Two pins, one from each side, carry the lower end of the hydraulic damper in a prosthetic shin. Design one that serves both sides; 4000 are needed a year.

Zero is the outer face of the aluminium frame wall, depths running inward. The wall is 7 mm thick with an M14 × 1 thread through it. An acetal washer lies from 7 to about 8 mm, chamfered at its bore. The damper's composite bush, 10 mm bore, runs from 8.2 to 18.2 mm. A moving rod passes at 20 mm. Outside the wall, a cover leaves a recess 19 mm wide and 1.7 mm deep.

Each pin takes 3.0 kN when the knee brakes fully and 4.1 kN when the relief valve opens. The damper rocks by about 3° at each step and 6.5° when the knee bends fully. The pin is screwed in from outside and must come out for service.

The pin is a short cantilever. From the bush's middle to the wall's inner face is 6.2 mm, so 4.1 kN bends a 9.97 mm journal with 25.6 N m: 263 MPa at the root. A 1 mm fillet there eases the notch. The washer's chamfer, 0.5 mm deep, still touches it by 0.02 mm. The washer also sits 0.1 mm loose all round on the journal, so its chamfer must run through its full 0.9 mm, to where the fillet has all but ended.

The journal must be hard for the bush and the core tough for the bending, hence 16MnCr5. It is turned and threaded; journal, fillet and shoulder are case-hardened, and the journal is ground with its fillet in one plunge.

An 18 mm head, 1.5 mm thick, seats on the wall and fits the cover's recess. A projecting hexagon wouldn't fit, so a 6 mm key goes in 5 mm deep. Its drilled core stops 2.5 mm short of the shoulder, away from the highest bending. The total of 18.5 mm under the head reaches through the bush and stays 1.5 mm clear of the rod. The last millimetre tapers as a lead-in, so 9.3 of the bush's 10 mm bear.

The part in CadQuery (millimetres):

```python
"""Pivot pin. Z runs outward from the wall's outer face, so depths are negative.
FOOT_IN and FOOT_OUT are the wall's two faces, measured from the shin's middle."""

import math

import cadquery as cq

LEAD = 0.4  # lead-in chamfer
FOOT_IN = 19
FOOT_OUT = 26
PIN_THREAD = 14
PIN_D, PIN_L, PIN_HEAD, PIN_HEAD_T, PIN_KEY, PIN_KEY_DEPTH = 10, 18.5, 18, 1.5, 6, 5  # 191 MPa in the journal when the knee brakes fully, 263 when the relief valve opens
PIN_SHOULDER, PIN_RELIEF, PIN_JOURNAL, PIN_FILLET, PIN_CORE = FOOT_IN - FOOT_OUT, 1.1, PIN_D - 0.03, 1, PIN_THREAD / 2 - 0.65

pin = (
    cq.Workplane("XZ")
    .moveTo(0, PIN_HEAD_T)
    .lineTo(PIN_HEAD / 2 - LEAD, PIN_HEAD_T)
    .lineTo(PIN_HEAD / 2, PIN_HEAD_T - LEAD)
    .lineTo(PIN_HEAD / 2, 0)
    .lineTo(PIN_CORE, 0)
    .lineTo(PIN_CORE, -PIN_RELIEF)
    .lineTo(PIN_THREAD / 2, -PIN_RELIEF)
    .lineTo(PIN_THREAD / 2, PIN_SHOULDER + 0.6)
    .lineTo(PIN_CORE, PIN_SHOULDER)
    .lineTo(PIN_JOURNAL / 2 + PIN_FILLET, PIN_SHOULDER)
    .radiusArc((PIN_JOURNAL / 2, PIN_SHOULDER - PIN_FILLET), -PIN_FILLET)
    .lineTo(PIN_JOURNAL / 2, 1 - PIN_L)
    .lineTo(PIN_D / 2 - LEAD, -PIN_L)
    .lineTo(0, -PIN_L)
    .close()
    .revolve(360, (0, 0, 0), (0, 1, 0))
)

key = (
    cq.Workplane("XY", origin=(0, 0, PIN_HEAD_T))
    .polygon(6, PIN_KEY / math.cos(math.pi / 6))
    .extrude(-PIN_KEY_DEPTH)
)
drilled = (
    cq.Workplane("XY", origin=(0, 0, PIN_HEAD_T))
    .circle((PIN_KEY - 0.1) / 2)
    .extrude(-(PIN_KEY_DEPTH + 1))
)

result = pin.cut(key).cut(drilled)
```
